One rear arm of our folding drone is a channel, open below. This part closes it, stands the drone on the floor, and forms the lower half of the hinge with its catch. Origin on the hinge axis at the arm's underside, x toward the motor, z up, mm.

- Arm: walls 1.1. Outside it is 13.5 wide at x -4.3 (y -7.9 to 5.6) and 8.8 at x 31, then a round pod 23 across at x 37.5. Bosses for 1.4 screws end at z 2.4, at (8.5, 0.6) and (36, 0). Two ribs inside the heel end at z 2 and bear on this part in a landing. A lug 3.8 wide, which takes a propeller guard, reaches out from the pod to x 52; this part backs it from below.
- Hinge pivot: 4.2 across, rising from a cheek at z -2.9 to z 0.9.
- Catch spring: two opposed noses, 2.6 high on that cheek, with 40° flanks and 0.5 flat tips, 6 apart when free, with a 0.6 lead-in on top. With the arm open they lie on its y axis. It must click there and when folded, 121° anticlockwise from above.
- Floor: z -36.

A hard landing brings 15 N up and 5 N sideways at the foot. Quantity: 200,000 a year.

Cover, leg and hinge cam in one piece save two joints in the path of the landing load. I injection mould it in ABS, in a two-plate mould gated at the pod's cap.

The leg stands 6.9 mm beyond the motor's axis. It is hollow with 1.1 mm walls and tapers from 6.2 x 9 to 4.8 x 7.6 mm. The 5 N acts 34 mm below the cap, so 172 N mm on about 39 mm³ gives 4.4 MPa. Two ribs carry the leg across the cap.

The cam is 7.4 mm across. Its four notches, two for each position, are 0.4 mm deep and copy the spring's noses. About 1.1 mm of wall remains between notch and pivot bore. A 0.3 mm chamfer at its foot meets the spring's lead-in and spreads the noses when the arm is dropped in. From the cam to the first screw the plate is 2 mm thick, against 1 mm along the rest of the arm, because the hinge's load passes there. Both screws sit in cups, so that short ones reach the arm's bosses.

The model, in CadQuery:

```python
"""Rear leg A."""

import math
import cadquery as cq

WALL = 1.1
THIN = 1  # the plate along the arm, and the walls of the screws' cups
DRAFT = 1
SMALL_CLEAR = 1.6
SMALL_SINK = 3
RUN = 0.2  # play of the hinge's pivot
SMALL_LEAD_IN = 0.3
REAR_Z = 36
FOLD = 121
CHEEK_DOWN = 4
ARM_L = 37.5
HEEL = -4.3
ARM_PLAN = [(HEEL, -7.9), (31, -4.4), (31, 4.4), (HEEL, 5.6)]
POD_D = 23
POD_CAP = 1.7
POD_CAP_D = 22.2
GUARD_LUG = 12.6
GUARD_LUG_D = 3.8
PIVOT_D = 4.2
PIVOT_TOP = 0.9
CAM_D, CAM_NOTCH, CAM_PLATE = 7.4, 0.4, 2
CLIP_FLANK = 40
LEG_SCREWS, LEG_CUP, LEG_RIB = [(8.5, 0.6), (ARM_L - 1.5, 0)], 2.4, 4
LEG_AT, LEG_TOP, LEG_END, FOOT, FOOT_H = 6.9, (6.2, 9), (4.8, 7.6), (3.2, 6), 3


def slope(degrees):
    return math.tan(math.radians(degrees))


def post(d, root, end, draft=DRAFT):
    """A round boss or core pin on the z axis, d across at its free end."""
    length = abs(end - root)
    start = cq.Vector(0, 0, root)
    way = cq.Vector(0, 0, 1 if end > root else -1)
    if draft:
        solid = cq.Solid.makeCone(d / 2 + length * slope(draft), d / 2, length, start, way)
    else:
        solid = cq.Solid.makeCylinder(d / 2, length, start, way)
    return cq.Workplane(obj=solid)


def inset(points, by):
    """The corners of a polygon whose sides have all moved inward."""
    ring = [cq.Vector(p[0], p[1], 0) for p in points]
    turn = math.copysign(1, sum(a.cross(b).z for a, b in zip(ring, ring[1:] + ring[:1])))
    moved = []
    for before, here, after in zip(ring[-1:] + ring, ring, ring[1:] + ring[:1]):
        m, n = (cq.Vector(0, 0, turn).cross(side).normalized() for side in (here - before, after - here))
        moved.append((here + (m + n) * (by / (1 + m.dot(n)))).toTuple()[:2])
    return moved


def handed(points, hand):
    return [(x, y * hand) for x, y in points][::hand]


def arm_plan(hand, by):
    points = handed(inset(ARM_PLAN, by), hand)
    return (
        cq.Sketch()
        .polygon(points + points[:1])
        .vertices("<X and >Y" if hand > 0 else "<X and <Y")
        .fillet(4.3 - by)
        .reset()
    )


def leg_column(height, wall):
    sections = []
    for z, (deep, wide) in ((-WALL + 0.5 + wall, LEG_TOP), (FOOT_H - height + wall, LEG_END)):
        section = cq.Sketch().rect(deep - 2 * wall, wide - 2 * wall).vertices().chamfer(1.3 - 0.6 * wall).reset()
        sections.append(section.moved(cq.Location(cq.Vector(0, 0, z))))
    return cq.Workplane("XY", origin=(ARM_L + LEG_AT, 0, 0)).placeSketch(*sections).loft()


def clip_nose(tip, root, length):
    """A V that points at the hinge's axis from +x."""
    foot = 0.25 + 1.1 / slope(CLIP_FLANK)
    return (
        cq.Workplane("XY", origin=(0, 0, root))
        .polyline([(tip, -0.25), (tip + 1.1, -foot), (tip + 1.1, foot), (tip, 0.25)])
        .close()
        .extrude(length)
    )


hand = 1
height = REAR_Z

cam_foot = WALL - CHEEK_DOWN

piece = post(POD_CAP_D, 0, -POD_CAP).translate((ARM_L, 0, 0)).faces("<Z").edges().fillet(0.8)
lug = (
    cq.Workplane("XY", origin=(ARM_L + GUARD_LUG - GUARD_LUG_D / 2, 0, 0))
    .slot2D(2 * GUARD_LUG_D, GUARD_LUG_D)
    .extrude(-POD_CAP + 0.3)
)
foot = (
    cq.Workplane("XY", origin=(ARM_L + LEG_AT, 0, FOOT_H - height))
    .placeSketch(cq.Sketch().rect(*FOOT).vertices().fillet(0.6).reset())
    .extrude(-FOOT_H, taper=DRAFT)
)
piece = piece.union(lug).union(leg_column(height, 0)).union(foot)

arm = cq.Workplane("XY").placeSketch(arm_plan(hand, WALL + 0.1)).extrude(THIN)
rim = cq.Workplane("XY", origin=(ARM_L, 0, 0)).circle(POD_D / 2 - WALL - 0.1).extrude(THIN)
# thicker from the cam to the first screw
cam_plate = (
    cq.Workplane("XY")
    .placeSketch(arm_plan(hand, WALL + 0.1))
    .extrude(CAM_PLATE)
    .intersect(cq.Workplane("XY").box(2 * LEG_SCREWS[0][0], 20, 4 * CAM_PLATE))
)
piece = piece.union(arm.union(rim)).union(cam_plate)

piece = piece.cut(post(POD_D - 4 * WALL, 2, WALL - POD_CAP, 0).translate((ARM_L, 0, 0)))
piece = piece.cut(leg_column(height, WALL))

# ribs that carry the leg across the cap
rib_root = WALL / 2 - POD_CAP
for side in (-1, 1):
    rib = (
        cq.Workplane("XY", origin=(ARM_L, side * (3.6 + WALL / 2), rib_root))
        .rect(2 * 8.8, WALL)
        .extrude(LEG_RIB - rib_root, taper=0.5)
    )
    piece = piece.union(rib)

piece = (
    piece.union(post(CAM_D, 0, cam_foot + SMALL_LEAD_IN, 0))
    .union(post(CAM_D - 2 * SMALL_LEAD_IN, cam_foot + SMALL_LEAD_IN, cam_foot, 45))
    .cut(post(PIVOT_D + RUN - 0.05, cam_foot - 0.1, PIVOT_TOP + RUN, 0.5))
)

# the clip's notches for open and folded
notch = clip_nose(CAM_D / 2 - CAM_NOTCH, cam_foot, -cam_foot)
for turn in (90, 270, 90 - FOLD * hand, 270 - FOLD * hand):
    piece = piece.cut(notch.rotate((0, 0, 0), (0, 0, 1), turn))

for (x, y), root in zip(LEG_SCREWS, (THIN / 2, -POD_CAP + WALL / 2)):
    at = (x, y * hand, 0)
    piece = (
        piece.union(post(SMALL_SINK + 2 * THIN, root, LEG_CUP).translate(at))
        .cut(post(SMALL_SINK, -POD_CAP - 1, LEG_CUP - WALL).translate(at))
        .cut(post(SMALL_CLEAR, 0, LEG_CUP + 1, 0).translate(at))
    )

result = piece
```
